A small steel clamp rocks between the two side walls of a copper channel, and this is the pin it turns on. The walls are 2.5 mm thick and 25 mm apart inside. The clamp is 24.2 mm wide, with a 4.16 mm hole in each of its 2 mm sides. It must turn freely through about 7 degrees, for as long as the meter socket lasts.

A spring and a meter blade push the clamp the same way, which puts up to 390 N on the pin, shared by both ends. The copper is soft: fitting the pin must not draw the walls together, or the clamp will bind. It goes in from one side, after the clamp and its spring are in place, and must never come out. 60,000 a year.

A plain rivet headed over both walls would pull the soft channel shut on the clamp. I use a shoulder rivet that is set on one wall only.

The 4 mm shoulder passes through the near wall and the clamp, and butts against the inside of the far wall. That distance is 27.5 mm; the shoulder is 27.8, so the head stays 0.3 mm clear and squeezes nothing. A 3 mm shank goes through the far wall, and its end is upset to 4.5 mm. The 7 mm head can't follow it through.

Half the load, 195 N, acts about 1.4 mm from the step: 273 N·mm on a 3 mm shank is about 103 MPa, which is low enough for soft C10C. That steel also heads and upsets cold without cracking. Cold heading suits 60,000 a year, and zinc plating protects the pin.

CAD program (CadQuery, mm):

```python
"""Jaw pivot."""

import cadquery as cq

RIVET_CROWN = 1.2
JAW_T = 2.5
JAW_W = 30
PIVOT_D = 4
PIVOT_SHANK = 3
JAW_PIVOT = dict(head=(7, 1.5), shoulder=(PIVOT_D, JAW_W - JAW_T + 0.3), shank=(PIVOT_SHANK, JAW_T), tail=(4.5, 1.5))  # drawn as set, on one wall only, so the channel stays open


def shoulder_rivet(head, shoulder, shank, tail):
    return (
        cq.Workplane("XY", origin=(0, 0, shoulder[1]))
        .circle(head[0] / 2)
        .extrude(head[1])
        .faces(">Z")
        .edges()
        .fillet(RIVET_CROWN)
        .union(cq.Workplane("XY").circle(shoulder[0] / 2).extrude(shoulder[1]))
        .union(cq.Workplane("XY").circle(shank[0] / 2).extrude(-shank[1]))
        .union(cq.Workplane("XY", origin=(0, 0, -shank[1])).circle(tail[0] / 2).extrude(-tail[1]))
    )


result = shoulder_rivet(**JAW_PIVOT)
```
